- Upright wall in the front of a benchtop plate sealer. The drawer runs through it; it carries the plastic bezel. 1,500 a year.
- Datum: machine's middle plane and the bench.
- Deck and bridge offer M4 threads at 68 mm each side, 129 and 276 mm high.
- Tray: 142 wide, 150 to 158 high. Rails beneath: outer edges at 71, undersides at 143.5. Load: 133 wide, up to 207.2 high.
- When the drawer is withdrawn for service, a flag 42.5 left of the middle hangs to 141.5. Refitted rails need guiding.
- Outer stop: a sprung shoulder on the tray, 66 to 71 left and 163.0 to 163.8 high, must catch behind the wall at 14 N.
- Bezel bosses for 2.9 mm screws: 79.5 out at 305, 70 out at 100. Its hollow is 171.5 wide.
- Cover tabs, 15 x 1: 62 out, undersides at 309.
- The control panel's cable crosses just above the bridge, whose top is at 287.

The drawer decides the opening, which has three widths.

- From 142.7 to 162.5 mm it is 144 wide. That leaves 1 mm beside tray and rails and 0.8 mm under the rails, so sills and sides lead a refitted drawer.
- Above, it narrows to 136 mm, 1.5 mm clear of the load each side. The step this makes at 162.5 catches the sprung shoulder over 3 mm of its width: 14 / (3 x 0.8) = 6 MPa.
- The middle 104 mm drops to 140, so the flag passes with 1.5 mm to spare.

The top edge at 209 clears the highest load by 1.8 mm.

All this lies in one plane, so the wall is a flat laser-cut blank of 1.5 mm DC01, zinc plated, with no bend and no tool to pay for. At 169 mm wide it fits inside the bezel. Slots of 16 x 2 mm take the cover's tabs, and a notch open at the top lets the cable through.

CAD program (CadQuery, mm):

```python
"""Front wall."""

import cadquery as cq

SKIN, SHEET = 1, 1.5
CLEARANCE = {2: 2.4, 2.9: 3.4, 3: 3.4, 4: 4.5}
TOP_Z = 310
TAB_X, TAB_W = 62, 15  # tabs of the top cover
BEZEL_Z = 329
BEZEL_BOSSES = [(79.5, 305, 13), (70, 100, 18)]  # x, z and depth of the hole
DECK_Z = 140
BRIDGE_Z = 287
WALL_W, WALL_ZS, MOUTH_W, MOUTH_Z, LUG_Z, SILL_Z, SILL_GAP = 169, (85, 316), 136, 209, 162.5, 142.7, 104
FLANGE_HOLE = 11
TRAY_W = 142
SIDES = (-1, 1)
SCREWS = {
    "Wall screw": (4, [(s * 68, z - FLANGE_HOLE) for s in SIDES for z in (DECK_Z, BRIDGE_Z)]),
    "Bezel screw": (2.9, [(s * x, z) for s in SIDES for x, z, _ in BEZEL_BOSSES]),
}


def rounded_plate(width, low, high, radius):
    return (
        cq.Workplane("XZ")
        .center(0, (low + high) / 2)
        .rect(width, high - low)
        .extrude(-SHEET)
        .edges("|Y")
        .fillet(radius)
    )


wall = rounded_plate(WALL_W, *WALL_ZS, 6)

# The drawer's mouth, whose sills and sides lead the rails to their blocks and whose step stops the release tab, and a notch for the panel's cable
for width, low, high in ((TRAY_W + 2, SILL_Z, LUG_Z), (MOUTH_W, SILL_Z, MOUTH_Z), (SILL_GAP, DECK_Z, LUG_Z), (104, BRIDGE_Z, BEZEL_Z)):
    wall = wall.cut(rounded_plate(width, low, high, 1))

wall = wall.cut(
    cq.Workplane("XZ")
    .pushPoints([(s * TAB_X, TOP_Z - SKIN / 2) for s in SIDES])
    .rect(TAB_W + SKIN, 2 * SKIN)
    .extrude(-SHEET)
)

for d, places in SCREWS.values():
    wall = wall.cut(cq.Workplane("XZ").pushPoints(places).circle(CLEARANCE[d] / 2).extrude(-SHEET))

result = wall
```
